- Turns with a hand dial and sets the height of a mower's cutter, which hangs on it by a finger.
- Datum: the cam's upright axis, with heights above the ground in mm.
- Finger: a ball tip of 2.2 radius, 16.5 from the axis. Its lowest point must move from z 152 to 192 within one turn, less room for end stops. Bumps may lift it clear; the cutter's 8 N must bring it down again.
- Bearing above: bore from z 203.3 to 220, open at the top, where it measures 16.2; 16.5 at its foot.
- Dial coupling: comes down to z 224 over the cam's top end. Bore 12.8, with one flat 5.2 from the axis, 9.5 deep. The flat lies opposite the finger when the finger's lowest point is at z 177; turning clockwise, seen from above, raises the cutter. A detent in the dial holds it every 36 degrees, with about 210 Nmm.
- The cutter's cover rises round the cam with a 46 mm opening, and its motor reaches z 143.
- Greased, behind a seal. 20,000 a year.

A lead of 50 mm gives the 40 mm of travel in 288 degrees and leaves room for end stops. At the finger's radius the ramp rises at atan(50 / 104) = 25.7 degrees. Greased acetal has a friction angle well below that, so the finger slides down under the cutter's own weight. For the same reason the ramp can't hold the height by itself: the 8 N turn the cam back with up to 8 x 50 / (2 x 3.14) = 64 Nmm. The dial's detent holds about 210 Nmm, three times as much.

The cam hangs from its bearing. A 16 mm neck turns in the bore, a shoulder 0.3 mm under the bearing keeps the cam from rising, and an E-clip in a 12 mm groove rests on top. Above it, a 12.4 mm spigot with one flat enters the coupling only one way round.

A lip 4 mm high at the ramp's low end keeps the finger on the ramp until the dial is coupled. The core hollows shaft and ramp from below to 2.4 mm walls. Two slides form the parallel neck and the clip's groove.

The model, in build123d:

```python
"""Height cam."""

import math
from build123d import *

DRAFT = 1.0
RIB_DRAFT = 0.6
ROUND, RIB_ROUND = 1.4, 1.0  # inside corners between walls, and at the roots of ribs and bosses
CUT = 45
CUT_LOW = 20
CUT_HIGH = 60
CAM_LEAD = 50
TURN_DOWN, TURN_UP = 360 * (CUT - CUT_LOW) / CAM_LEAD, 360 * (CUT_HIGH - CUT) / CAM_LEAD
CAM_FOOT, CAM_R, CAM_TRACK, NECK_D = 147, 20.5, 16.5, 16
CAM_SHOULDER, SPIGOT, SPIGOT_Z = 203, (12.4, 5), (223, 232)  # the spigot's diameter, and how far its flat is from the axis
BRIDGE_Z = (134, 220)
CAM_GROOVE = (12, BRIDGE_Z[1], BRIDGE_Z[1] + 1.35)  # for an E-clip DIN 6799
PIP = 132
PIP_R = 2.2


def oblong(x0, x1, y0, y1, r=0):
    return [(x0, y0, r), (x1, y0, r), (x1, y1, r), (x0, y1, r)]


def polar(r, angle, x=0, y=0):
    return x + r * math.cos(math.radians(angle)), y + r * math.sin(math.radians(angle))


def lean(height, draft=DRAFT):
    return abs(height) * math.tan(math.radians(draft))


def shifted(corners, inset):
    """An outline of corners (x, y, radius) moved inward."""
    points = [Vector(c[0], c[1]) for c in corners]
    turn = math.copysign(1, sum(a.cross(b).Z for a, b in zip(points, points[1:] + points[:1])))
    out = []
    for before, here, after, corner in zip(points[-1:] + points[:-1], points, points[1:] + points[:1], corners):
        a, b = (here - before).normalized(), (after - here).normalized()
        spot = here + Vector(0, 0, turn).cross(a + b) * (inset / (1 + a.dot(b)))
        r = corner[2] if len(corner) > 2 else 0
        out.append((spot.X, spot.Y, r and max(r - inset * turn * math.copysign(1, a.cross(b).Z), 0.4)))
    return out


def closed(bends):
    """A wire through corners, each (start, curve, end), with 0 for the curve of a sharp one."""
    edges = []
    for (_, curve, end), (start, _, _) in zip(bends, bends[1:] + bends[:1]):
        edges += [curve] * bool(curve) + [Edge.make_line(end, start)]
    return Wire(edges)


def ring(corners, z=0, inset=0):
    """The outline as a wire with round corners, at one height or with a height for each corner."""
    corners = shifted(corners, inset)
    heights = z if isinstance(z, list) else [z] * len(corners)
    points, bends = [Vector(x, y, h) for (x, y, _), h in zip(corners, heights)], []
    for before, here, after, (_, _, r) in zip(points[-1:] + points[:-1], points, points[1:] + points[:1], corners):
        a, b = (before - here).normalized(), (after - here).normalized()
        half = math.acos(a.dot(b)) / 2
        start, end = here + a * (r / math.tan(half)), here + b * (r / math.tan(half))
        bends.append((start, r and Edge.make_three_point_arc(start, here + (a + b).normalized() * (r / math.sin(half) - r), end), end))
    return closed(bends)


def stack(*rings, on=Plane.XY):
    """A solid with straight flanks from ring to ring."""
    return Solid.make_loft([on * r for r in rings], ruled=True)


def tapered(corners, z0, z1, inset=0, draft=DRAFT, on=Plane.XY):
    """A prism that has the outline at z0 and narrows toward z1; a negative draft widens it."""
    return stack(ring(corners, z0, inset), ring(corners, z1, inset + lean(z1 - z0, draft)), on=on)


def peg(x, y, z0, z1, d, draft=0, on=Plane.XY):
    """A round post of diameter d at z0 that narrows toward z1; a negative draft widens it."""
    base = Plane(on.from_local_coords((x, y, z0)), x_dir=on.x_dir, z_dir=on.z_dir * math.copysign(1, z1 - z0))
    if not draft:
        return Solid.make_cylinder(d / 2, abs(z1 - z0), base)
    return Solid.make_cone(d / 2, d / 2 - lean(z1 - z0, draft), abs(z1 - z0), base)


def keyed(x, y, z0, z1, d, flat, draft=0, on=Plane.XY):
    """A post with a flat on its +x side, so far from the axis."""
    return peg(x, y, z0, z1, d, draft, on) & tapered(oblong(x - d, x + flat, y - d, y + d), z0, z1, draft=draft, on=on)


def turned(profile, x=0, y=0):
    """A solid of revolution about z from points (radius, z)."""
    face = Face(Wire.make_polygon([(x + r, y, z) for r, z in profile]))
    return Solid.revolve(face, 360, Axis((x, y, 0), (0, 0, 1)))


def web(a, b, z0, tops, thick, draft=RIB_DRAFT):
    """A rib from a to b that stands on z0, or hangs from it, as far as the two heights of its ends."""
    a, b = Vector(*a), Vector(*b)
    way = (b - a).normalized()
    side = Vector(-way.Y, way.X)
    ends = []
    for spot, top, inward in ((a, tops[0], way), (b, tops[1], -way)):
        thin, tip = thick / 2 - lean(top - z0, draft), spot + inward * lean(top - z0, draft) + Vector(0, 0, top)
        root = spot + Vector(0, 0, z0)
        ends.append(Wire.make_polygon([root - side * thick / 2, root + side * thick / 2, tip + side * thin, tip - side * thin]))
    return Solid.make_loft(ends, ruled=True)


def creases(shape, where, least, sense):
    """The edges at which two faces meet at more than the least angle, and whose middle lies where asked."""
    normals, found = {}, ShapeList()
    for face in shape.faces():
        for edge in face.edges():
            normal = face.normal_at(edge @ 0.5)
            other = normals.setdefault(edge, normal)
            if other.get_angle(normal) > least and sense * other.cross(normal).dot(edge % 0.5) > 0 and (not where or where(edge @ 0.5)):
                found.append(edge)
    return found


def inside_corners(shape, where=None, least=48):
    return creases(shape, where, least, 1)


def ramp_z(angle):
    """The height of the cam's ramp at an angle; the finger of the cup cover stands at 180 degrees."""
    slope = math.atan(CAM_LEAD / (2 * math.pi * CAM_TRACK))
    return CUT + PIP + PIP_R - PIP_R / math.cos(slope) + (angle - 180) * CAM_LEAD / 360


def cam_body(inset=0):
    margin = 14 - 3 * inset
    first, last = 180 - TURN_DOWN - margin, 180 + TURN_UP + margin
    steps = 20
    sections = []
    for k in range(steps + 1):
        a = first + (last - first) * k / steps
        top, foot = ramp_z(a) - 1.1 * inset, CAM_FOOT - 1 - inset
        toe = polar(lean(top - foot) * (k / steps) ** 4, a + 90)
        sections.append(Wire.make_polygon([(*polar(7, a, *toe), foot), (*polar(CAM_R + 0.6 - inset, a, *toe), foot), (*polar(CAM_R + 0.6 - inset - lean(top - foot), a), top), (*polar(7, a), top)]))
    shaft = peg(0, 0, CAM_FOOT - 2 - inset, CAM_SHOULDER - inset, 24 - 2 * inset, DRAFT)
    return shaft + Solid.make_loft(sections)


def cam_core(wall=0):
    """The pin that hollows the cam's neck."""
    return peg(0, 0, CAM_GROOVE[1] - 2.5 + wall, CAM_SHOULDER - 5, 10.8 + 2 * wall, -RIB_DRAFT) + peg(0, 0, SPIGOT_Z[1] - 2.4 + wall, CAM_SHOULDER, 6 + 2 * wall, -RIB_DRAFT)


(d, flat), (z0, z1), (groove, g0, g1) = SPIGOT, SPIGOT_Z, CAM_GROOVE
end = 180 - TURN_DOWN - 11.5
with BuildPart() as cam:
    add(cam_body())
    # Neck with the clip's groove, spigot with its lead-in, and the lip that keeps the finger on the ramp until the dial is coupled
    add([turned([(0, CAM_SHOULDER - 1), (NECK_D / 2, CAM_SHOULDER - 1), (NECK_D / 2, g0), (groove / 2, g0), (groove / 2, g1), (NECK_D / 2, g1), (NECK_D / 2, z0 - 0.5), (NECK_D / 2 - 0.5, z0), (0, z0)]),
         keyed(0, 0, z0, z1 - 1, d, flat, RIB_DRAFT), keyed(0, 0, z1 - 1, z1, d - 2 * lean(z1 - 1 - z0, RIB_DRAFT), flat - lean(z1 - 1 - z0, RIB_DRAFT), 40),
         web(polar(11, end), polar(CAM_R, end), ramp_z(end) - 1, [ramp_z(end) + 4] * 2, 1.4)])
    add([cam_body(2.4), peg(0, 0, CAM_FOOT - 5, CAM_FOOT, 60), cam_core()], mode=Mode.SUBTRACT)
    fillet(inside_corners(cam.part, lambda p: p.Z < CAM_SHOULDER - 1 and cam_body(2.3).is_inside(p)), RIB_ROUND)
    fillet(inside_corners(cam.part, lambda p: CAM_FOOT + 10 < p.Z < CAM_GROOVE[1] - 1), ROUND / 2)

result = cam.part
```
